A hand-operated line clamp has a jaw that slides on a thumb screw. Something under the clamp's body must keep the jaw from turning with the screw, and must end its travel.

All positions count from the body's front face, on its centre line.
1. The body is 12 mm wide and runs back 16 mm. Its flat underside has two M3 threads, 4.5 and 11.5 mm behind the face, for button-head screws.
2. The jaw's tail is 7 mm wide and 5 mm thick. It lies against the front face and hangs 2 mm below the underside.
3. The tail must be free to move 3 mm forward, then stop.
4. Finger torque is up to 0.2 N m, about an axis 22 mm above the underside.
5. Only 4 mm is free below the underside, screw heads included.
6. Sea water. 500 a year.

At a lever of about 23 mm, 0.2 N m puts only 9 N on the guide, so room decides more than strength. A button head for M3 is 1.65 mm high. On 2 mm sheet the stack is 3.65 mm, inside the 4 mm allowed.

A flat plate with a slot does the whole job. It is laser cut from 316 stainless, tumbled to take off the sharp edge and passivated; nothing is bent. The cheaper 304 pits in sea water, most of all in the crevice between plate and body. 316 resists this much better, but a crevice can still attack it, so the clamp needs a rinse in fresh water after use.

The slot is 7.4 mm wide, which leaves the tail 0.2 mm a side and about half a degree of turn. It runs from 8 mm ahead of the body's face to 0.4 mm behind it: the tail's 5 mm, 3 mm of travel and a little clearance, so that the jaw closes on the body and not on the guide. A 2.5 mm bridge closes the front and is the stop.

The plate is 13 by 26.5 mm with 3 mm corners. Two 3.4 mm holes fix it, so it can't swing.

CAD program (OpenSCAD, mm):

```openscad
// Jaw guide. Its slot keeps the jaw from turning with the screw, and ends its travel.
// The body's front face is at y = 43, and y runs back. The plate's upper face, z = 2, lies against the body's underside.

$fn = 96;

CROSS_Y = 62;
CROSS_W = 20;
TONGUE_T = 2;  // sheet of 316 stainless, for sea water
HOLDER = [12, 9, 33];
HOLDER_STEP = 7;
JAW = [7, 33, 5];
JAW_TRAVEL = 3;
CLEAR_M3 = 3.4;
CROSS_FRONT = CROSS_Y - CROSS_W / 2;
HOLDER_FACE = CROSS_FRONT - HOLDER[1];
HOLDER_BACK = CROSS_FRONT + HOLDER_STEP;
HOLDER_Y = CROSS_FRONT - HOLDER[1] / 2;
GUIDE_SCREW_Y = [HOLDER_Y, HOLDER_Y + HOLDER_STEP];

slot_front = HOLDER_FACE - JAW[2] - JAW_TRAVEL;

module rounded_rectangle(w, l, r) {
    offset(r = r)
        square([w - 2 * r, l - 2 * r], center = true);
}

module guide_profile() {
    length = HOLDER_BACK - slot_front + 2.5;
    slot_w = JAW[0] + 0.4;

    difference() {
        translate([0, HOLDER_BACK - length / 2])
            rounded_rectangle(HOLDER[0] + 1, length, 3);
        translate([-slot_w / 2, slot_front])
            square([slot_w, JAW[2] + JAW_TRAVEL + 0.4]);
        for (y = GUIDE_SCREW_Y)
            translate([0, y])
                circle(d = CLEAR_M3);
    }
}

linear_extrude(height = TONGUE_T)
    guide_profile();
```
